Air hoses for a robot's gripper have to be held out past one side of its wrist fork. Design the bracket. The datum is the crossing of the wrist's bend axis and the tool axis; give sizes to the left, ahead and below.

It screws to a flat pad that faces left, 100 mm out, with M6 threads 70 and 95 ahead, 20 below. The hose clamp has a foot of 58 × 24 mm and two M6 screws 44 apart, on a line tilted 18° down toward the robot's middle. The foot's centre is 250 left, 178 ahead and 20 below, and the clamp stands backward from there.

The bracket swings 130° each way round the fork, which lies 118 to 204 mm left and reaches 128 mm ahead of the datum, 138 above and below, and on backward. Its inner edge, left as cast, is 138 above the datum at 110 mm behind it, but only 114 below at 140 mm behind. A snagged hose may pull with 100 N. 1,500 a year.

The bracket must run forward inside the fork, pass its tip, then turn left: one right-angled bend. So it is a strip of S235, cut by laser, bent once and zinc-plated.

The strip is 30 mm wide and 6 thick, and 18 wide where it passes the fork. A 100 N pull at the clamp, 150 mm from the pad, gives 15 Nm and about 139 N/mm² in the narrow part, well under the 235 at which S235 yields, so a snag won't bend it for good. Six millimetres also holds the clamp's M6 threads without nuts.

One leg lies on the pad and leaves 12 mm to the fork, half of which the screw heads use. It goes forward to 184 mm. The other leg's rear face is then at 178, 50 mm beyond the fork with the wrist straight, and runs out to 282 mm left, past the clamp. If it were 30 mm wide all along, its lower edge would pass the fork by less than half a millimetre at 130° down, and its upper edge by about one at 130° up; castings vary by more than that, so the bracket would strike some forks. The strip is therefore narrowed to 18 mm, 6 off each edge, from 150 mm ahead, round the bend, to 160 mm left. That leaves about 4 mm, which must be checked on the first castings. The corners where it narrows are rounded to 5 mm, so that no crack starts there. The bend has a 9 mm inside radius.

The part in CadQuery (millimetres):

```python
"""Hose arm."""

import math
import cadquery as cq


def polar(radius, angle, centre=(0, 0)):
    return centre[0] + radius * math.cos(math.radians(angle)), centre[1] + radius * math.sin(math.radians(angle))


SCREW = 6
CLEARANCE = 6.6  # ISO 273
HOSE_CLAMP_SIZE = 30
HOSE_ARM, HOSE_ARM_THICKNESS = (-282, -100, 58, 184, -35, -5), 6  # x0, x1, y0, y1, z0, z1
HOSE_ARM_NECK = (-160, 150, 6, 5)  # from x, from y, off each edge, corner: the strip is narrow where it swings past the fork
HOSE_ARM_Z = sum(HOSE_ARM[4:]) / 2
HOSE_ARM_SCREWS = [(70, HOSE_ARM_Z), (95, HOSE_ARM_Z)]  # y, z

x0, x1, y0, y1, z0, z1 = HOSE_ARM
t = HOSE_ARM_THICKNESS
neck_x, neck_y, off, corner = HOSE_ARM_NECK

# A sheet bent up once, with an inside radius of one thickness and a half
arm = (
    cq.Workplane("XY", origin=(0, 0, z0))
    .polyline([(x1, y0), (x1, y1), (x0, y1), (x0, y1 - t), (x1 - t, y1 - t), (x1 - t, y0)])
    .close()
    .extrude(z1 - z0)
    .edges("|Z")
    .edges(cq.selectors.NearestToPointSelector((x1, y1, HOSE_ARM_Z)))
    .fillet(2.5 * t)
    .edges("|Z")
    .edges(cq.selectors.NearestToPointSelector((x1 - t, y1 - t, HOSE_ARM_Z)))
    .fillet(1.5 * t)
)

notch = (
    cq.Workplane("XY", origin=(neck_x, neck_y, 0))
    .box(x1 + 10 - neck_x, y1 + 10 - neck_y, 20, centered=False)
    .edges()
    .fillet(corner)
)
arm = arm.cut(notch.translate((0, 0, z0 + off - 20))).cut(notch.translate((0, 0, z1 - off)))

screw_holes = (
    cq.Workplane("YZ", origin=(x1, 0, 0))
    .pushPoints(HOSE_ARM_SCREWS)
    .circle(CLEARANCE / 2)
    .extrude(-(t + 1))
)

# Threads for the hose clamp, which sits askew on the strip
clamp_spacing = HOSE_CLAMP_SIZE / 2 + 7
HOSE_ARM_THREADS = (
    cq.Workplane("XZ", origin=(x0 + 32, y1 - t, HOSE_ARM_Z))
    .pushPoints([polar(clamp_spacing, 252 - 90), polar(clamp_spacing, 252 + 90)])
    .circle(SCREW / 2)
    .extrude(-(t + 2))
)

result = arm.cut(screw_holes).cut(HOSE_ARM_THREADS)
```
